The outboard skin of a drone's starboard fin is glued to its inboard partner on the chord plane. With the root's leading edge as datum, the fin is 245 mm tall; its chord runs from 0 to 319 mm at the root and from 259 to 492 mm at the tip. The symmetric section is 33.8 mm thick at the root and 30.6 mm at the tip. Plugs 8 mm deep fill both ends, and a lap backs the nose joint for 24 mm; no rib stands between them. A 200 mm rudder is hinged 55 mm ahead of the trailing edge, its middle 119 mm along that edge from the root. Its nose radius is 7.5 mm, and each end has 0.5 mm of play and an 8 mm hinge block. A 6 mm plywood spar, glued between both skins, closes them ahead of the rudder; its aft face lies 10 mm ahead of the hinge line. Side pressure reaches about 0.5 kPa. Fifty a year are built.

With no rib over 245 mm, the skin itself must stay in shape under 0.5 kPa. I use 1 mm ASA: it keeps its colour and toughness outdoors, and its curve gives it stiffness. Vacuum forming needs one simple mould for 50 a year, and the shell lifts straight off because it stops at the chord plane.

The skin ends 0.2 mm short of its neighbours at root and tip. Its edges are flat lands for the glue to the other half.

One opening is routed, for the rudder. It follows the swept trailing edge and is 218.4 mm long: the rudder, its play, both blocks and 0.7 mm at each end. Its front edge lies 9 mm ahead of the hinge line, which leaves 1.5 mm to the rudder's nose. The corners are rounded to 2 mm against cracking.

CAD program (CadQuery, mm):

```python
"""Starboard fin outside. X runs up the span from the root, Y aft and Z outboard from the chord plane; the root's leading edge lies at Y = 1276."""

import math
import cadquery as cq

WALL = 1
SEAM = 0.08
BLUNT = 0.5  # each skin is still this thick at the trailing edge
FIN_SPAN = 245
FIN_ROWS = ((0, 1276, 1595, 0.105), (FIN_SPAN, 1535, 1768, 0.13))
FLAP_CHORD = 55
RUDDER_L = 200
RUDDER_MID = 119
BLOCK_T = 8
END_PLAY = 0.5
COVE = 10


def steps(a, b, count):
    return [a + (b - a) * k / count for k in range(count + 1)]


def solve(f, a, b):
    low = f(a) > 0
    for _ in range(36):
        a, b = (m, b) if (f(m := (a + b) / 2) > 0) == low else (a, m)
    return a


def fin(x):
    """Leading edge, trailing edge and thickness in mm at x."""
    root, tip = [(le, te, share * (te - le)) for _, le, te, share in FIN_ROWS]
    return [a + (b - a) * x / FIN_SPAN for a, b in zip(root, tip)]


def foil_point(x, u, inset=0.0):
    """A point of the four-digit NACA section at x: u runs 0 to 1 from nose to tail; inset is square to the skin."""
    def spot(x, u):
        le, te, thick = fin(x)
        s = u * u
        half = 5 * thick * (0.2969 * u - 0.126 * s - 0.3516 * s ** 2 + 0.2843 * s ** 3 - 0.1036 * s ** 4) + BLUNT * s
        return complex(le + (te - le) * s, half)
    p = spot(x, u)
    if inset:
        along = spot(x, u + 1e-4) - spot(x, u - 1e-4)
        inward = along / abs(along) * -1j
        p += inward * inset * math.hypot(1, ((spot(x + 0.01, u) - spot(x - 0.01, u)) / 0.02 / inward).real)
    return cq.Vector(x, p.real, p.imag)


def level(p):
    return cq.Vector(p.x, p.y, 0)


def half_points(x, count, inset=0.0):
    """One side of a section, from the nose to the trailing edge; with an inset, to where it meets the chord plane again."""
    end = solve(lambda u: foil_point(x, u, inset).z, 0.6, 1) if inset else 1
    points = [foil_point(x, u, inset) for u in steps(0, end, count)]
    return [level(points[0]), *points[1:-1], level(points[-1]) if inset else points[-1]]


def bows(points):
    """Control points of the parabolas through each three points."""
    return [(a, m * 2 - (a + b) * 0.5, b) for a, m, b in zip(points[::2], points[1::2], points[2::2])]


def section(x, count=30):
    """The edges of a half shell's section, with a glue land along each edge."""
    outer, inner = half_points(x, 2 * count), half_points(x, 2 * count, WALL)[::-1]
    corner = level(outer[-1])
    curves = [*bows(outer), (outer[-1], corner), (corner, inner[0]), *bows(inner), (inner[-1], outer[0])]
    return [cq.Edge.makeBezier(list(c)) for c in curves]


FIN_BAYS = (0.2, FIN_SPAN - 0.2)

root, tip = (section(x) for x in FIN_BAYS)
faces = [cq.Face.makeRuledSurface(a, b) for a, b in zip(root, tip)]
ends = [cq.Face.makeFromWires(cq.Wire.assembleEdges(edges)) for edges in (root, tip)]
skin = cq.Solid.makeSolid(cq.Shell.makeShell(faces + ends))

# X along the rudder's hinge, which runs beside the trailing edge, Y aft through the flap
edge_root, edge_tip = (cq.Vector(x, fin(x)[1], 0) for x in (0, FIN_SPAN))
along = (edge_tip - edge_root).normalized()
ahead = cq.Vector(along.y, -along.x, 0)
hinge = edge_root + along * RUDDER_MID + ahead * FLAP_CHORD

flap_notch = (
    cq.Workplane(cq.Plane(origin=hinge, xDir=along, normal=(0, 0, 1)))
    .center(0, 50 - COVE + 1)
    .rect(RUDDER_L + 2 * (END_PLAY + BLOCK_T + 0.7), 100)
    .extrude(250, both=True)
    .edges("|Z")
    .fillet(2)
)

result = (
    cq.Workplane(obj=skin)
    .cut(cq.Workplane("XY").box(5000, 5000, 2 * SEAM))
    .cut(flap_notch)
)
```
